Five push buttons on the back of a robot each free a brake or enable the others. If someone leans on them, or a pallet corner hits them, an arm can drop. Please design the piece that prevents this but still lets a finger in.

The buttons sit on a vertical steel plate 4 mm thick. Their heads are 18 mm across and stand 3 mm proud. Take the middle of the group as datum: four buttons lie in a row 18 mm above it, 25 mm apart and centred, and the fifth lies 18 mm straight below it. Screw heads on the plate leave 51 mm free above and below the datum. The plate ends 78 mm to one side, and a connector begins 85 mm to the other. The hall is damp and dusty. We build 100 robots a year.

A flat object must bridge the buttons without touching them, while a fingertip still reaches in. A solid plate 12 mm thick does that: with heads 3 mm high, the buttons lie 9 mm deep. It takes a knock better than a folded hood and needs no bending.

Mild steel S235 is laser-cut to 122 by 84 mm with 8 mm corners, tumbled to take off the sharp edges, and zinc-plated against the damp.

Single round wells of 21 mm at 25 mm pitch would leave ridges only 4 mm wide. The four buttons share one slot instead, 96 by 21 mm, with 1.5 mm round the heads. The fifth has its own slot of 46 by 21 mm, and 15 mm of steel separates the two, so one finger doesn't press both rows. Two 4.5 mm holes, 42 mm either side of the lower button, take M4 screws into the plate behind.

The model, in build123d:

```python
"""Button guard. The middle of the button group lies at x = -142, y = 0; y points up, and z = 0 is the face of the plate behind."""

from collections import namedtuple
from math import radians, tan
from build123d import *

Holes = namedtuple("Holes", "points way d depth tapped sunk pitch", defaults=(None, None, None))
PZ = (0, 0, 1)


def level(points, z):
    return [(x, y, z) for x, y in points]


COARSE = {3: 0.5, 4: 0.7, 5: 0.8, 6: 1, 8: 1.25, 10: 1.5, 12: 1.75, 16: 2, 20: 2.5, 24: 3}
CLEAR = {3: 3.4, 4: 4.5, 5: 5.5, 6: 6.6, 8: 9, 10: 11, 12: 13.5, 16: 17.5, 24: 26}
DRILL_POINT = {"reamed": 0.3, "bored": 0.18}  # its length under a pin's hole, in diameters
GUARD, GUARD_X, WELL, BUTTON_PITCH, BUTTON_ROW = (122, 84, 12), -142, 21, 25, 18  # the buttons lie 9 deep in a guard
PANEL_BUTTONS = [(GUARD_X + BUTTON_PITCH * (k - 1.5), BUTTON_ROW) for k in range(4)] + [(GUARD_X, -BUTTON_ROW)]  # one an axis, and one that enables them
GUARD_SCREWS = [(GUARD_X + s * 42, -BUTTON_ROW) for s in (1, -1)]


def turned(*points):
    """A half section (r, z), or (r, z, corner radius), revolved about z."""
    with BuildPart() as body:
        with BuildSketch(Plane.XZ) as section:
            with BuildLine():
                Polyline(*[p[:2] for p in points], close=True)
            make_face()
            for r, z, radius in (p for p in points if len(p) == 3):
                fillet(section.vertices().sort_by_distance((r, z, 0))[0], radius)
        revolve(axis=Axis.Z)
    return body.part


def drilled(*groups):
    """What drills, counterbores and taps take away; threads stand at their major diameter."""
    cutters = []
    for points, way, d, depth, tapped, sunk, pitch in groups:
        section = [(0, 1), (sunk[0] / 2, 1), (sunk[0] / 2, -sunk[1]), (d / 2, -sunk[1])] if sunk else [(0, 1), (d / 2, 1)]
        if tapped == "blind":
            pitch = pitch or COARSE[d]
            core, floor = (d - pitch) / 2, depth + 2 * pitch
            section += [(d / 2, -depth), (core, -depth), (core, -floor), (0, -floor - core * tan(radians(20)))]
        elif tapped in DRILL_POINT:
            section += [(d / 2, -depth), (0, -depth - DRILL_POINT[tapped] * d)]
        else:
            section += [(d / 2, -depth - 1), (0, -depth - 1)]
        cutter = turned(*section)
        cutters += [Plane(p, z_dir=way).location * cutter for p in points]
    return cutters


GUARD_HOLES = Holes(level(GUARD_SCREWS, GUARD[2]), PZ, CLEAR[4], GUARD[2])

with BuildPart() as guard:
    with BuildSketch():
        with Locations((GUARD_X, 0)):
            RectangleRounded(*GUARD[:2], 8)
        with Locations((GUARD_X, BUTTON_ROW)):
            SlotCenterToCenter(3 * BUTTON_PITCH, WELL, mode=Mode.SUBTRACT)
        with Locations(PANEL_BUTTONS[-1]):
            SlotCenterToCenter(BUTTON_PITCH, WELL, mode=Mode.SUBTRACT)
    extrude(amount=GUARD[2])
    add(drilled(GUARD_HOLES), mode=Mode.SUBTRACT)

result = guard.part
```
